The lid of a small pressure tank is held by four wing screws, but valves, a gauge and a handle crowd its top. This part lets each screw clamp the lid from a height at which a hand can turn it.

- The tallest fitting stands 72 above the lid. The wings need at least 25 more.
- Screw: M8 × 120, with a round head 16 across under its wings. The lid is 10 thick with 9 mm holes, and the thread below it needs 8 or more of engagement.
- Clamping force 1.7 kN, in compression.
- It stays on its screw when the lid is off.
- Dry cabinet, occasional drops of water-based glue.
- 48 a year.

The length has little freedom. Room for the hand asks for at least 97 mm, and the thread allows at most 120 − 10 − 8 = 102 mm. At 100 mm the wings start 28 mm above the tallest fitting, and 10 mm of thread is left.

Stock tube of 14 × 2.5 fits without boring. Its 9 mm inside clears the screw, and its outside lies wholly under the 16 mm head. The wall has 90 mm² of section, so 1.7 kN presses it with 19 MPa, little for S235.

Each piece is sawn and both ends are faced square, so the screw is not bent as it tightens. Zinc plating is enough in a dry cabinet. The plain bore leaves room for adhesive to keep the tube on its screw.

The model, in CadQuery:

```python
"""Lid spacer. Lifts a wing screw's grip over the lid's fittings and handle, where a hand has room all round it."""

import cadquery as cq

SPACER_D, SPACER_WALL, SPACER_L = 14, 2.5, 100

inside = SPACER_D - 2 * SPACER_WALL
outside = SPACER_D
high = SPACER_L

result = cq.Workplane("XY").circle(outside / 2).circle(inside / 2).extrude(high)
```
